- The neck of a robot waiter: it closes the top of the collar and carries the head.
- Datum: collar's centre, front towards −y. The whole neck leans 13° forward.
- Below: a flared collar whose rim is 378 mm across, and eight M4 threaded spacers, evenly spaced on a 310 mm circle, the first on the x axis.
- Above: the head, about 1 kg, on three M5 nuts with 8 mm collars, on a 192 mm circle at 90°, 210° and 330°. Its screws come from below.
- Inside the head stands a mast for the eyes and speaker, on two M4 screws at (±22, −42).
- A 6 mm cable loom passes through the middle.
- Guests see the rim and upper face. 150 a year.

Every neighbour meets this part on a flat face, so it can be a flat disc. It is laser-cut from 2 mm aluminium and painted, with no folds.

The diameter is 378 mm, the same as the collar's rim, so the plate finishes the flare without a step. Eight screws hold it all round. The head's nuts lie 59 mm further in, so its small weight bends only a short span, and 2 mm is enough.

The holes are plain clearance holes: 4.5 mm for the spacers and the mast, 5.5 mm for the head. All threads are in the neighbours, because 2 mm of aluminium would hold too few turns. The hole in the middle is 20 mm, for a standard rubber grommet that keeps the loom off the cut edge.

The model, in FreeCAD:

```python
"""Collar plate."""

import math

import FreeCAD as App
import Part
from FreeCAD import Vector

SHEET = 2
GROMMET_HOLE = 20
COLLAR_R1 = 189
COLLAR_PCD = 310
COLLAR_SCREWS = 8
HEAD_PCD = 192
MAST_HOLES = ((-22, -42), (22, -42))


def polar(r, *angles):
    return [(r * math.cos(math.radians(a)), r * math.sin(math.radians(a))) for a in angles]


COLLAR_HOLES = polar(COLLAR_PCD / 2, *range(0, 360, 360 // COLLAR_SCREWS))
HEAD_HOLES = polar(HEAD_PCD / 2, 90, 210, 330)

plate = Part.makeCylinder(COLLAR_R1, SHEET, Vector(0, 0, -SHEET))
holes = []
for d, places in ((4.5, [*COLLAR_HOLES, *MAST_HOLES]), (5.5, HEAD_HOLES), (GROMMET_HOLE, [(0, 0)])):
    for x, y in places:
        holes.append(Part.makeCylinder(d / 2, SHEET + 2, Vector(x, y, -SHEET - 1)))

result = plate.cut(holes)
Part.show(result)
```
